This toothed pulley drives the hollow input of a reducer in a robot's forearm joint; a torch cable passes through its middle. Take the input's end face as datum. The input offers a 55 mm spigot, 5 mm long, and four M3 threads, 9 mm deep, on a 63 mm circle. A 50 mm tube runs through the bore and must stay clear.

The belt is HTD 5M, 9 mm wide, its middle 6.25 mm from the datum. The ratio calls for 50 teeth. The motor's pulley guides the belt on the datum side only, with a rim that ends 1.5 mm from it. A cover's inside lies 17.5 mm from the datum.

Peak torque is 3 N m and speed 2,300 rpm, dry and enclosed. Mass matters, as the pulley must start and stop fast. Quantity: 1,500 a year.

Torque is small: 3 / 0.040 = 75 N of belt pull. Light 6061 is enough, turned from hollow bar with the 50 tooth gaps milled and then anodised against wear.

The pulley is 12.5 mm wide and 78.4 mm across the teeth. It has one rim, 1.5 mm thick, on the side away from the reducer. With the motor pulley's rim on the other side, 9.5 mm is left for the 9 mm belt, so the belt cannot run off. It is laid round the motor's pulley first, and this pulley is then put in from the rear.

The 55 mm bore centres on the spigot and clears the tube by 2.5 mm all round. Four 3.4 mm holes take M3 screws right through. Between hole and tooth root 3.8 mm of metal remains. The 3 mm heads stand on the outer face and end 2 mm short of the cover.

CAD program (CadQuery, mm):

```python
"""Roll pulley. The rim's outer face lies at z = 0; the brief's datum, the end face of the reducer's input, is at z = 12.5."""

import math
import cadquery as cq

CLEAR = {3: 3.4, 4: 4.5, 5: 5.5, 6: 6.6, 8: 9, 10: 11, 12: 13.5, 14: 15.5, 16: 18}


def pulley_radius(teeth):
    """Tip radius of an HTD 5M pulley."""
    return round(teeth * BELT_PITCH / math.tau - 0.57, 2)


BELT_PITCH = 5
GROOVE_W, GROOVE_DEPTH = 3.2, 2.2
PULLEY_W = 12.5
RIM_T = 1.5
RIM_H = 2.3
ROLL_PULLEYS = (30, 50)
ROLL_PULLEY_SCREWS = (63, 4, 45)  # pitch circle, count, start angle
ROLL_PULLEY_BORE = 55


def pulley(teeth, d, edge=0.3):
    """An HTD 5M pulley with one rim; its mate has the rim on the other side. A tooth gap lies on the x axis."""
    r = pulley_radius(teeth)
    blank = (
        cq.Workplane("XY")
        .circle(r + RIM_H)
        .extrude(RIM_T)
        .edges("%CIRCLE")
        .chamfer(edge)
        .faces(">Z")
        .workplane(origin=(0, 0, RIM_T))
        .circle(r)
        .extrude(PULLEY_W - RIM_T)
        .faces(">Z")
        .edges()
        .chamfer(edge)
        .faces(">Z")
        .workplane(origin=(0, 0, PULLEY_W))
        .hole(d)
        .edges(cq.selectors.RadiusNthSelector(0))
        .chamfer(edge)
    )
    grooves = (
        cq.Workplane("XY", origin=(0, 0, RIM_T))
        .polarArray(r - GROOVE_DEPTH + 4, 0, 360, teeth)
        .slot2D(8, GROOVE_W)
        .extrude(PULLEY_W)
    )
    return blank.cut(grooves)


screw_circle, screw_count, screw_start = ROLL_PULLEY_SCREWS

result = (
    pulley(ROLL_PULLEYS[1], ROLL_PULLEY_BORE)
    .faces(">Z")
    .workplane(origin=(0, 0, PULLEY_W))
    .polarArray(screw_circle / 2, screw_start, 360, screw_count)
    .hole(CLEAR[3])
)
```
